Please design the sliding jaw of a greased three-jaw gripper, 750 a year. Datum: middle of the lower edge of its outward face, x outward, z up, jaw closed.

The gripper's axis is at x −76.4 mm, with the other jaws at ±120°. The channel is 31.97 mm wide and 26 mm high and ends at x −3.4. A hook, moving down 18.9 mm with up to 2,360 N, drives the jaw out 14.2 mm, and back. It is 17 mm wide, 6 mm thick, on a 6 mm neck 6.5 mm long with 1.5 mm root radii. Behind the neck is the arm of the hub that carries it, 17 mm wide and 14 mm high. The hook leans outward 37° from vertical; its outer face starts at x −40.9, z 19.4. The jaw goes in last, from below, and up the hook. A steel plate then closes the channel from below.

Fingers need two M8 threads at z 10 and two 6 mm H7 dowel holes at z 20.5, both 19 mm apart. A 152.4 mm finger may carry 1,800 N at its tip.

The long finger rules: 1,800 N × 152.4 mm is 274 N m, and the channel must hold the jaw against it even when the jaw is fully out. I therefore run the bar 64.9 mm inward, to 11.5 mm from the axis, which still leaves room to bring it in between the other two. Two cheeks at least 6.4 mm thick continue beside the slot to the inner end. That gives 46 mm of guide with the jaw open. The forces centre some 3 mm in from its ends, 40 mm apart, so the finger alone makes 6.9 kN at each. The hook presses the jaw down as it drives it out, which makes that about 7.5 kN at the outer end and 5 kN at the inner.

The section is 31.89 × 25.95 mm, for 0.08 mm of side play and 0.05 mm in height.

The T-slot is 19 mm wide with a 10 mm throat, and 0.04 mm thicker than the hook. Its corner radii of 0.5 mm lie outside the faces that bear. A shallow cut across the lips at the top leads the hook in.

Sliding under such loads calls for a hard skin on a tough core: 16MnCr5, milled, case hardened and ground.

CAD program (FreeCAD, mm):

```python
"""Jaw. Origin at the middle of the finger face's lower edge; the jaw opens along +X."""

import math

import FreeCAD as App
import Part
from FreeCAD import Vector

STROKE = 18.9  # of the piston
WEDGE_ANGLE = 37  # from the axis; gives the rated grip with the friction of greased slides
WEDGE_RATIO = math.tan(math.radians(WEDGE_ANGLE))
EDGE = 0.3
THREAD_LEAD = 0.2
DRILL_ANGLE, REAM_STOCK, REAM_ROOM = 118, 0.2, 1
CHANNEL_W, CHANNEL_H = 32, 26
JAW_PLAY, JAW_SIDE_PLAY = 0.05, 0.08
ANODISE_GROWTH = 0.015  # on each wall of a channel
JAW_W, JAW_H = CHANNEL_W - JAW_SIDE_PLAY - 2 * ANODISE_GROWTH, CHANNEL_H - JAW_PLAY
JAW_FACE_R = 76.4  # closed
JAW_NOSE_R = 11.5  # leaves room to lower a jaw in between the other two
JAW_L = JAW_FACE_R - JAW_NOSE_R
FINGER_PITCH, FINGER_SCREW_Z, FINGER_DOWEL_Z = 19, 10, 20.5
FINGER_DOWEL_D, FINGER_DOWEL_L = 6, 10  # H7 for ISO 8734 pins
FINGER_THREAD_L, FINGER_DRILL_L = 14, 18  # M8
LIP_LEAD, LIP_LEAD_W, LIP_LEAD_L = 0.6, 3.2, 1  # a cut across the slot's mouth that leads the hook in past its lips
LIP_LEAD_SPAN = 15.6  # between the centres of its ends, so that it runs out short of the cheeks
HOOK_X = 35.5  # where the outer face meets the hub's underside
HOOK_W, HOOK_T, NECK_W, NECK_L = 17, 6, 6, 6.5
HOOK_ROOT_R, SLOT_ROOT_R = 1.5, 0.5  # at the neck and in the corners of a jaw's slot, clear of the flanks that bear
HOOK_PLAY, HOOK_SIDE_GAP, NOSE_GAP = 0.04, 0.5, 0.4
SLOT_W, THROAT_W = HOOK_W + 2 * HOOK_SIDE_GAP, NECK_W + 2 * (HOOK_ROOT_R + HOOK_SIDE_GAP)
HUB_Z = STROKE + 0.5  # underside with the jaws closed
M8 = (8, 1.25, 6.8)


def drill_point(d):
    return d / 2 / math.tan(math.radians(DRILL_ANGLE / 2))


def drilled_hole(d, depth, drill, drill_l, lead):
    """A hole along -X from the origin with a chamfered mouth, and a drilled end beyond it."""
    profile = Part.makePolygon([
        Vector(0, 0, 0),
        Vector(0, d / 2 + lead, 0),
        Vector(-lead, d / 2, 0),
        Vector(-depth, d / 2, 0),
        Vector(-depth, drill / 2, 0),
        Vector(-drill_l, drill / 2, 0),
        Vector(-drill_l - drill_point(drill), 0, 0),
        Vector(0, 0, 0),
    ])
    return Part.Face(profile).revolve(Vector(0, 0, 0), Vector(1, 0, 0), 360)


def tapped_hole(thread, thread_l, drill_l, lead=THREAD_LEAD):
    """A thread at its major diameter with a chamfered mouth, and the tap drill beyond it."""
    d, _, drill = thread
    return drilled_hole(d, thread_l, drill, drill_l, lead)


def reamed_hole(d, depth, lead=EDGE):
    """A dowel hole, with its pilot drill running on beyond the reamer."""
    return drilled_hole(d, depth, d - REAM_STOCK, depth + REAM_ROOM, lead)


def slope_plane(x, z):
    """Across a hook: X runs sideways, Y out of the hook's outer face, Z along the slope."""
    s, c = math.sin(math.radians(WEDGE_ANGLE)), math.cos(math.radians(WEDGE_ANGLE))
    turn = App.Rotation(Vector(0, -1, 0), Vector(c, 0, -s), Vector(s, 0, c), "ZXY")
    return App.Placement(Vector(x, 0, z), turn)


JAW_HOOK = (HOOK_X - JAW_FACE_R, HUB_Z - JAW_PLAY / 2)  # the hook's lower outer edge in the jaw's X and Z
SLOPE_COS = math.cos(math.radians(WEDGE_ANGLE))
LIP_X = JAW_HOOK[0] + (JAW_H - JAW_HOOK[1]) * WEDGE_RATIO - (HOOK_T + HOOK_PLAY / 2) / SLOPE_COS  # where the lips' flanks meet the top
LIP_LEAD_X = LIP_X - LIP_LEAD + LIP_LEAD_W / 2

jaw = Part.makeBox(JAW_L, JAW_W, JAW_H, Vector(-JAW_L, -JAW_W / 2, 0))
# All edges but the upright ones at the nose
jaw = jaw.makeChamfer(EDGE, [e for e in jaw.Edges if e.BoundBox.ZLength < EDGE or e.CenterOfMass.x > -EDGE])

# Inclined T-slot and room for the hub's arm, between two cheeks that guide the jaw over its whole length
lips = HOOK_T + NECK_L - NOSE_GAP
slot_w = SLOT_W + 2 * SLOT_ROOT_R
slot = Part.makeBox(slot_w, HOOK_T + HOOK_PLAY, 2 * JAW_L, Vector(-slot_w / 2, -HOOK_T - HOOK_PLAY / 2, -JAW_L))
slot = slot.makeFillet(SLOT_ROOT_R, [e for e in slot.Edges if e.Length > JAW_L])
throat = Part.makeBox(THROAT_W, NECK_L, 2 * JAW_L, Vector(-THROAT_W / 2, -lips, -JAW_L))
arm_room = Part.makeBox(SLOT_W, JAW_H, 2 * JAW_L, Vector(-SLOT_W / 2, -lips - JAW_H, -JAW_L))
slot = slot.multiFuse([throat, arm_room]).removeSplitter()
slot.Placement = slope_plane(*JAW_HOOK)
jaw = jaw.cut(slot)

x1, x2 = LIP_LEAD_X - LIP_LEAD_W / 2, LIP_LEAD_X + LIP_LEAD_W / 2
y = LIP_LEAD_SPAN / 2
y_end = y + LIP_LEAD_W / 2
lip_lead = Part.Wire([
    Part.LineSegment(Vector(x2, -y, JAW_H), Vector(x2, y, JAW_H)).toShape(),
    Part.Arc(Vector(x2, y, JAW_H), Vector(LIP_LEAD_X, y_end, JAW_H), Vector(x1, y, JAW_H)).toShape(),
    Part.LineSegment(Vector(x1, y, JAW_H), Vector(x1, -y, JAW_H)).toShape(),
    Part.Arc(Vector(x1, -y, JAW_H), Vector(LIP_LEAD_X, -y_end, JAW_H), Vector(x2, -y, JAW_H)).toShape(),
])
jaw = jaw.cut(Part.Face(lip_lead).extrude(Vector(0, 0, -LIP_LEAD_L)))

# Finger face
screw_hole = tapped_hole(M8, FINGER_THREAD_L, FINGER_DRILL_L)
dowel_hole = reamed_hole(FINGER_DOWEL_D, FINGER_DOWEL_L)
for s in (-1, 1):
    jaw = jaw.cut(screw_hole.translated(Vector(0, s * FINGER_PITCH / 2, FINGER_SCREW_Z)))
    jaw = jaw.cut(dowel_hole.translated(Vector(0, s * FINGER_PITCH / 2, FINGER_DOWEL_Z)))

result = jaw.removeSplitter()
Part.show(result)
```
